- One of a foosball table's rods: it carries three figures and has a handle at each end.
- Position datum: the middle of its length.
- Runs in bushes of 8.35 mm bore that bear 180.5 mm from the datum, and slides 52 mm each way.
- Figures sit at 0 and ±100 mm, with an 8.25 mm bore and an M2.5 cross screw each. Rubber bumpers of 7.6 mm bore grip the rod beside the outer ones.
- Handles are 85 mm long and start 313 mm from the datum. Their bore is 8.25 mm wide and 42 mm deep; an M3 screw crosses it 11 mm from the handle's inner end.
- Loads: 40 N down on the middle of a handle that is pulled out, 100 N along the rod, 2 N·m of twist.
- No packed piece may exceed 800 mm.
- 30,000 a year, handled by children.

Bending settles this rod. With a handle pulled out, its middle is 227 mm beyond the bush, and 40 N makes 9.1 N·m. The weakest section is the outer figure's screw hole, 28 mm inside the bush, where 8.4 N·m remains.

An 8 mm tube with a 2 mm wall has about 25 mm³ of section modulus there, so the stress is near 335 MPa. E355 tube left hard as drawn yields at about 510 MPa. A 1 mm wall would reach about 420 MPa and leave the M3 screws two turns of thread in each wall, where this one gives four.

The rod is 706 mm long, inside the packing limit. It enters each handle by 40 mm and stops 2 mm short of the bottom, so the cross screw sets the handle's place. All five holes lie in one plane and are drilled and tapped in one jig before chroming.

The model, in OpenSCAD:

```openscad
// Middle rod.

$fn = 96;

ROD_D = 8;
ROD_WALL = 2;
ROD_CHAMFER = 0.5;
MIDDLE_REACH = 313;
FIGURE_M = 2.5;
HANDLE_M = 3;
FIGURE_XS = [-100, 0, 100];
HANDLE_SCREW_X = 11;
HANDLE_GRIP = 40;
FIGURE_HOLES = [for (x = FIGURE_XS) [x, FIGURE_M]];

// Half the length, and the cross holes with their threads, of a rod that carries handles.
function handled(reach) = [
    reach + HANDLE_GRIP,
    concat(FIGURE_HOLES, [for (s = [-1, 1]) [s * (reach + HANDLE_SCREW_X), HANDLE_M]])
];

MIDDLE_ROD = handled(MIDDLE_REACH);

module tube(half) {
    r = ROD_D / 2;
    rotate([0, 90, 0])
        rotate_extrude()
            polygon([
                [r - ROD_WALL, -half],
                [r - ROD_CHAMFER, -half],
                [r, -half + ROD_CHAMFER],
                [r, half - ROD_CHAMFER],
                [r - ROD_CHAMFER, half],
                [r - ROD_WALL, half]
            ]);
}

module rod(half, holes) {
    difference() {
        tube(half);
        for (hole = holes)
            translate([hole[0], 0, 0])
                rotate([90, 0, 0])
                    cylinder(h = 2 * ROD_D, d = hole[1], center = true);
    }
}

rod(MIDDLE_ROD[0], MIDDLE_ROD[1]);
```
